Under a pool cleaner, a rubber flap lets water and leaves in and falls shut when the pump stops. Something must hold the flap down along one edge. Datum: the middle of three screw bosses, which stand in a row 70 mm apart.

- Flap: rubber, 180 mm long and 1.5 mm thick, with holes that fit round the bosses.
- Bosses: 6.4 mm across; their tops stand 1.2 mm above the face that the flap lies on. They take 2.9 mm screws with 5.5 mm heads.
- The inlet's rim begins 7.5 mm from the row on one side, and the flap must bend up freely before it, by 60 degrees.
- A filter collar stands 9.3 mm from the row on the other side.
- Always wet with chlorinated water, and in reach of fingers when the filter is emptied.
- Needed: 10,000 a year.

Screw heads alone would not hold the rubber: at 5.5 mm they are narrower than the 6.4 mm bosses, and the flap's holes would slip off over them. A flat strip joins them into one clamp. It is 154 mm long, so it reaches 7 mm past the outer screws.

At 10 mm wide it covers the 6.4 mm bosses and ends 5 mm from the row. That leaves 2.5 mm of free rubber before the rim, where the flap bends.

The strip comes to rest on the bosses. There the 1.5 mm rubber is squeezed to 1.2 mm, however hard the screws are driven, so it can't be crushed, and bulges only a little. The holes are 3.4 mm for 2.9 mm screws.

Stainless 316, 1 mm thick, stands the chlorine. One stroke of a compound die pierces and blanks it, with R2 corners for the fingers. But blanking leaves the long edges sharp, with a burr on them, which can cut fingers and the rubber. So the strips are tumbled until every edge is rounded by at least 0.1 mm, and only then passivated.

The part in CadQuery (millimetres):

```python
"""Inlet bar."""

import cadquery as cq

INLET_SCREWS = (-70, 0, 70)
BAR_W = 10
BAR_T = 1
BAR_END = 7
BAR_EDGE = 0.1  # all edges are tumbled round, by at least so much
SMALL = (2.9, 9.5)
CLEAR = {2.9: 3.4, 3.5: 4.2, 4.2: 5, 4: 4.5}


def strip(length, width, thickness, holes, hole_d, radius, offset=0.0):
    """A flat strip with a row of holes on the x axis; its middle lies offset along y."""
    drills = cq.Workplane("XY").pushPoints([(x, 0) for x in holes]).circle(hole_d / 2).extrude(thickness)
    return (
        cq.Workplane("XY")
        .center(0, offset)
        .rect(length, width)
        .extrude(thickness)
        .edges("|Z")
        .fillet(radius)
        .cut(drills)
    )


INLET_BAR_CUT = (2 * (INLET_SCREWS[-1] + BAR_END), BAR_W, BAR_T, INLET_SCREWS, CLEAR[SMALL[0]], 2, 0)

bar = strip(*INLET_BAR_CUT)
bar = bar.faces("<Z or >Z").edges().fillet(BAR_EDGE)  # round both faces and their holes

result = bar
```
